A 12 kg drone is shown nose up at 24 degrees on a wheeled steel stand. It rests on four ball feet, two to a side. Design the sloping rail under one side.

- Measure x along the rail, forward from midway between the feet.
- The feet are rubber balls, 20 mm across, at x = ±239.5. Their 10 mm legs rise toward the middle, in the rail's own vertical plane.
- The aircraft is set down and lifted off by two people, without tools. It mustn't slide.
- Rear feet press with 40 N each, front feet with 19; allow double for setting down.
- A 14 mm steel tube holds the rail from below at x = 132, and another from its inboard side at x = -220, 10 mm above its underside.
- The first tube is closed otherwise, and must be vented through this part.
- 80 a year, for indoor halls.

The rail has to join steel tubes and hold two balls on a slope. I fold it from 1 mm S235 sheet, which welds to the tubes and which the laser cuts with all its holes first. It is powder-coated with the stand.

It is a channel, 34 mm wide and 18 mm high, open at the top. The legs rise in its own plane, so its sides don't touch them, and the inboard side gives the second tube a flat face. A front foot overhangs its support by 107 mm. At 40 N that makes 40 x 107 / 169 = 25 MPa.

Each foot sits in a 16 mm hole. The 20 mm ball touches the rim 53 degrees off the hole's axis, so it can't roll out on a 24 degree slope, yet it lifts straight off. The holes stay 7 mm clear of the bends. The rail is 514 mm long and ends 9.5 mm past each hole. A 3 mm vent sits over the tube at x = 132.

The model, in build123d:

```python
"""Stand ramp. A channel with a seat for each of the two ball feet of one side"""

import math
from build123d import *

PITCH = 24
BELLY = -26
GEAR_Y = 422
LEG_ANGLE = 55
LEG_ROOT = (6, -10)
LEG_REACH = 285
FOOT_R = 10
FOOT_X = LEG_ROOT[0] + LEG_REACH * math.sin(math.radians(LEG_ANGLE))
FOOT_Z = BELLY + LEG_ROOT[1] - LEG_REACH * math.cos(math.radians(LEG_ANGLE))
APEX_X = -778
APEX_Y = 25
SPREAD = 22
RAMP, RAMP_HALF, RAMP_FLANGE, RAMP_END, FOOT_SEAT, VENT = 1, 17, 18, round(FOOT_X) + 18, 16, 3
SOLE = FOOT_Z - math.sqrt(FOOT_R ** 2 - (FOOT_SEAT / 2) ** 2)  # the ramp's floor
POST_X = APEX_X + (GEAR_Y - APEX_Y) / math.tan(math.radians(SPREAD))  # the tube that holds the ramp from below, measured level from the aircraft's origin
VENT_X = POST_X / math.cos(math.radians(PITCH)) + (SOLE - RAMP) * math.tan(math.radians(PITCH))  # along the ramp, over that tube
CUT = Mode.SUBTRACT


def rounded(points):
    """A polygon whose corners (x, y, radius) are rounded."""
    with BuildSketch() as sketch:
        Polygon(*[p[:2] for p in points], align=None)
        for x, y, *radius in points:
            if radius:
                fillet(sketch.vertices().sort_by_distance((x, y, 0))[0], radius[0])
    face = sketch.face()
    return face if face.normal_at().Z > 0 else -face


def channel_section(half, flange, sheet):
    """A channel bent at a radius of one thickness; its outside stands on y = 0."""
    with BuildSketch() as sketch:
        add(rounded([(-half, flange), (-half, 0, 2 * sheet), (half, 0, 2 * sheet), (half, flange)]))
        add(rounded([(sheet - half, flange), (sheet - half, sheet, sheet), (half - sheet, sheet, sheet), (half - sheet, flange)]), mode=CUT)
    return sketch.face()


with BuildPart() as part:
    with BuildSketch(Plane.YZ):
        add(channel_section(RAMP_HALF, RAMP_FLANGE, RAMP))
    extrude(amount=RAMP_END, both=True)
    with GridLocations(2 * FOOT_X, 1, 2, 1):
        Hole(FOOT_SEAT / 2)
    with Locations((VENT_X, 0)):
        Hole(VENT / 2)

result = part.part
```
